A robot's battery pack slides into its back, and this part closes the pack's outer end and guides its two latches. From the case's end face, 118 x 88 mm, measure x outward, y sideways and z up from the middle. The case takes 2.9 mm tapping screws at y = ±53, z = ±38. Each latch is 32 mm long, 22 high and 10 deep, rests from |y| = 16 to 48, and must slide 5 mm inward and no further when pinched by finger and thumb. Its tongue, 12 mm high and 4.5 thick, lies 0.5 mm off the case and passes out at the side. A 6 mm coil spring on the middle line pushes the latches apart. The opening round the pack is 119.6 x 89.6 mm. A hard fall pulls the pack outward with 450 N. We need 200 a year.

Channel, tongue slots, stops and finger windows meet in one small part. At 200 a year that favours sintered PA12, which needs no tool.

The lid is 13 mm deep with a 2 mm face. Behind it a channel, 96 x 23 mm and 11 deep, gives the latches 0.5 mm of play on each side. Its ends at |y| = 48 are their outer stops. Blocks in the middle reach to |y| = 11 and stop them after 5 mm; the 7 mm gap between these blocks also guides the spring. Slots 13 mm high let the tongues out.

Two windows of 26 x 20 mm admit the fingers but are smaller than the latches, which therefore can't fall out. The four screws have 5 mm of nylon under their heads. Even if the whole pull of a fall came on the lid, each would hold only 450 / 4 = 113 N. Pockets above and below the channel save material.

The part in build123d (millimetres):

```python
"""Battery lid. The grey panel. Two latches slide in a channel behind its finger windows.
Here the case's end face lies at x = -72, and outward is toward -x."""

import math
from build123d import *

CLEAR = {2: 2.4, 3: 3.4, 4: 4.5, 5: 5.5, 6: 6.6}  # ISO 273 medium
COUNTERBORE = {2: 5, 3: 6.2, 4: 7.6, 5: 9.2}
UP = (Align.CENTER, Align.CENTER, Align.MIN)
BATTERY_W = 118
BATTERY_H = 88
BATTERY_X = (-72, 67.5)
LID = 13
LATCH_Y, LATCH_L, LATCH_H, LATCH_TRAVEL = 16, 32, 22, 5
LID_SPOTS = [(y, z) for y in (-53, 53) for z in (-38, 38)]
TONGUE_X, TONGUE_H, SLIDE = -77, 12, 0.5  # play on each side of what slides


def front(x):
    """Sketch plane (y, z) at x; it extrudes toward +x."""
    return Plane.YZ.offset(x)


def posts(plane, d, height, spots=((0, 0),), mode=Mode.ADD):
    """Round bosses on a plane; a negative height runs against its normal."""
    with Locations(plane.offset(min(height, 0))), Locations(*spots):
        Cylinder(d / 2, abs(height), align=UP, mode=mode)


def holes(plane, d, depth, spots=((0, 0),)):
    posts(plane, d, depth, spots, Mode.SUBTRACT)


def counterbored(seat, size, grip, above, spots):
    """Holes for cap screws whose heads bear on the plane seat: grip is the way of the shank, above the room for the head."""
    holes(seat, CLEAR[size], grip, spots)
    holes(seat, COUNTERBORE[size], -math.copysign(above, grip), spots)


def block(x, y, z, mode=Mode.ADD):
    """A box between two values on each axis."""
    with Locations((sum(x) / 2, sum(y) / 2, sum(z) / 2)):
        Box(*(abs(b - a) for a, b in (x, y, z)), mode=mode)


rear, half = BATTERY_X[0], LATCH_H / 2 + SLIDE
with BuildPart() as lid:
    with BuildSketch(front(rear - LID)):
        RectangleRounded(BATTERY_W, BATTERY_H, 5)
    extrude(amount=LID)
    chamfer(lid.faces().sort_by(Axis.X)[0].edges(), 1)
    block((rear - LID + 2, rear), (-LATCH_Y - LATCH_L, LATCH_Y + LATCH_L), (-half, half), Mode.SUBTRACT)
    block((TONGUE_X - SLIDE, rear), (-70, 70), (-TONGUE_H / 2 - SLIDE, TONGUE_H / 2 + SLIDE), Mode.SUBTRACT)
    for s in (-1, 1):
        block((rear - LID + 2, rear), (-46, 46), (s * (half + 2), s * (BATTERY_H / 2 - 5)), Mode.SUBTRACT)
        block((rear - LID + 2, rear), (LATCH_TRAVEL - LATCH_Y, LATCH_Y - LATCH_TRAVEL), (s * 3.5, s * half))  # spring guide and inner stop
    with BuildSketch(front(rear - LID)):
        with GridLocations(2 * LATCH_Y + LATCH_L - LATCH_TRAVEL, 1, 2, 1):
            RectangleRounded(LATCH_L - LATCH_TRAVEL - 1, LATCH_H - 2, 4)
    extrude(amount=2, mode=Mode.SUBTRACT)
    counterbored(front(rear - 5), 3, 5, LID, LID_SPOTS)

result = lid.part
```
